On each side of a robot arm's shoulder a die-cast cover closes a machined aluminium rim, and the joint must keep out coolant to IP67. Forward from the base axis and up from the foot, rim and cover share the outline of a taut line round four circles: radius 65 mm at (75, 330), 20 at (-26, 218), 12 at (-34, 194) and 10 at (60, 192); the rim is 5 mm wide, with round bosses of 5.5 mm radius at M4 screws at (63.7, 189.5), (102.4, 257.8), (134, 338), (105.9, 380.8), (44.1, 380.8), (-3.9, 300.9), (-39.9, 222.3) and (-38.6, 189.4). Both sides have the same pattern, which makes 6,000 a year.

Nitrile sheet, 1 mm thick, seals a flat rim and stands coolant. One steel-rule die cuts the ring in one piece, without a joint that could leak, and the same ring serves left and right.

The strip follows the 5 mm rim and stays 0.1 mm inside the outline. A 4.5 mm screw hole, 5.5 mm from the outer edge, would break out of a strip that narrow. So the ring widens to an eye of 5.7 mm radius at each screw, which leaves 3.4 mm of rubber inward of the hole and 3.1 mm outward. The bosses behind support the eyes. The screws press the rubber to about 0.8 mm.

The part in build123d (millimetres):

```python
"""Shoulder gasket."""

import math
from build123d import *

def tangents(outline, inset=0):
    """The straight spans of an outline, from each circle to the next."""
    circles = [(Vector(u, v), r - inset) for u, v, r in outline]
    spans = []
    for (p, r), (q, s) in zip(circles, circles[1:] + circles[:1]):
        out = (q - p).normalized().rotate(Axis.Z, -math.degrees(math.acos((r - s) / (q - p).length)))
        spans.append((p + out * r, q + out * s))
    return spans


def taut(outline, inset=0):
    """The closed line of an outline, drawn in by inset."""
    if len(outline) == 1:
        return Wire.make_circle(outline[0][2] - inset, Plane(Vector(outline[0][:2])))
    spans = tangents(outline, inset)
    return Wire([edge for (a, b), (c, _) in zip(spans, spans[1:] + spans[:1]) for edge in (Edge.make_line(a, b), Edge.make_tangent_arc(b, b - a, c))])


def on_rim(outline, places, inset):
    """The places moved onto the line that runs inset inside an outline."""
    line = taut(outline, inset)
    return [(round(p.X, 1), round(p.Y, 1)) for p in (line.closest_points(Vector(*at))[0] for at in places)]


SHOULDER = (75, 330)
WALL = 5
GASKET = 1
RIM = 5.5  # from a cover's edge to its screws
CLEAR = {3: 3.4, 4: 4.5, 5: 5.5, 10: 11}
EAR = [(*SHOULDER, 65), (-26, 218, 20), (-34, 194, 12), (60, 192, 10)]
EAR_SCREWS = on_rim(EAR, [(66, 188), (102, 258), (134, 338), (106, 381), (44, 381), (-2, 300), (-39, 222), (-38, 190)], RIM)
CUT, KEEP = Mode.SUBTRACT, Mode.INTERSECT
outline = EAR
opening = EAR
screws = EAR_SCREWS
inset = WALL

with BuildPart() as part:
    with BuildSketch():
        add(Face(taut(outline)))
        add(Face(taut(opening, inset)), mode=CUT)
        with Locations(*screws):
            Circle(RIM + 0.2)
            Circle(CLEAR[4] / 2, mode=CUT)
        add(Face(taut(outline, 0.1)), mode=KEEP)
    extrude(amount=GASKET)

result = part.part
```
